An impact wrench with a 1/2 inch square anvil (ISO 1174, 12.5 mm, 16 mm long) has to drive a drill chuck, and this part joins the two, passing on 8 N m with blows. The chuck has a flat tail face 18.4 mm across; measured into it from that face, there is a 13 mm clear mouth to 2 mm, then a 1/2-20 UNF thread to 17.5 mm, and an M6 left-hand screw comes from the far end to within 7 mm of the face and must pull this part tight. Some anvils have a 5 mm cross pin, 8.3 mm from their shoulder, kept in by a rubber ring round the outside; the part may stand 30 mm out of the chuck and be 25 mm across, and 100,000 are made a year.

Blows on a square socket call for a tough steel, so I use 42CrMo4, cold forged with the square in it and toughened after machining. The socket is 12.9 mm across flats and 19 mm deep. Its corners are relieved and rounded, so the anvil's edges don't bear there, and a countersunk mouth guides it in.

The stud is 15.5 mm long with a rolled thread. The thread stops 1.5 mm short of the shoulder, so that the shoulder can seat on the tail face. The M6 left-hand thread is 11 mm deep from the stud's end, 2.5 mm more than the screw needs. Its drill stops 5.6 mm short of the socket's floor.

Outside it is 22 mm across and 24 mm long. A 5.5 mm hole crosses both walls for the pin, and a round groove, 19.7 mm at its floor, takes the ring. That leaves 1.25 mm over the socket's corners, the thinnest wall behind the mouth.

The model, in CadQuery:

```python
"""Adapter."""

import math
import cadquery as cq

ADAPTER_D, ADAPTER_L, RIM_CHAMFER = 22, 24, 1
TAPER_D, TAPER_L, TAPER_BLEND = 19, 2.5, 4
SQUARE, CORNERS_D, CORNER_R = 12.9, 17.2, 1.7  # ISO 1174 female square 12.5 (1/2 inch), with relieved corners
SQUARE_DEPTH = 19
MOUTH_D, MOUTH_END_D, MOUTH_DEPTH = 19, 12.7, 1.8
PIN_D, PIN_Z = 5.5, -15.7  # cross hole for the anvil's pin
GROOVE_R, GROOVE_D = 5, 19.7  # for the rubber ring that keeps that pin in
MOUNT_D, MOUNT_PITCH = 12.7, 1.27  # 1/2-20 UNF
STUD_L, STUD_NECK, STUD_CHAMFER = 15.5, 1.5, 1
STUD_BLANK_D = MOUNT_D - 0.65 * MOUNT_PITCH
SCREW_D = 6
SCREW_PITCH = 1
TAP_DEPTH = 11
TAP_DRILL_DEPTH = 14


def drill_point(d):
    """Height of a 140 degree drill's point."""
    return d / 2 * math.tan(math.radians(20))


def square():
    """Section of the drive square."""
    return (
        cq.Sketch()
        .rect(SQUARE, SQUARE)
        .vertices()
        .fillet(CORNER_R)
        .reset()
        .parray(CORNERS_D / 2 - CORNER_R, 45, 360, 4)
        .circle(CORNER_R)
        .reset()
        .clean()
    )


r, mouth = ADAPTER_D / 2, -ADAPTER_L
core, tapped, drilled = (SCREW_D - SCREW_PITCH) / 2, STUD_L - TAP_DEPTH, STUD_L - TAP_DRILL_DEPTH

adapter = (
    cq.Workplane("XZ")
    .polyline([
        (0, mouth), (r - RIM_CHAMFER, mouth), (r, mouth + RIM_CHAMFER), (r, -TAPER_L), (TAPER_D / 2, 0),
        (STUD_BLANK_D / 2, 0), (STUD_BLANK_D / 2, STUD_NECK), (MOUNT_D / 2, STUD_NECK),
        (MOUNT_D / 2, STUD_L - STUD_CHAMFER), (MOUNT_D / 2 - STUD_CHAMFER, STUD_L), (SCREW_D / 2, STUD_L),
        (SCREW_D / 2, tapped), (core, tapped), (core, drilled), (0, drilled - drill_point(2 * core)),
    ])
    .close()
    .revolve(360, (0, 0), (0, 1))
    .edges(cq.selectors.NearestToPointSelector((0, 0, -TAPER_L)))
    .fillet(TAPER_BLEND)
)

groove = (
    cq.Workplane("XZ")
    .moveTo(GROOVE_D / 2 + GROOVE_R, PIN_Z)
    .circle(GROOVE_R)
    .revolve(360, (0, 0), (0, 1))
)
socket = cq.Workplane("XY", origin=(0, 0, mouth)).placeSketch(square()).extrude(SQUARE_DEPTH)
lead_in = cq.Workplane(obj=cq.Solid.makeCone(MOUTH_D / 2, MOUTH_END_D / 2, MOUTH_DEPTH, cq.Vector(0, 0, mouth)))
pin_hole = cq.Workplane("YZ", origin=(0, 0, PIN_Z)).circle(PIN_D / 2).extrude(ADAPTER_D / 2, both=True)

result = adapter.cut(groove).cut(socket).cut(lead_in).cut(pin_hole)
```
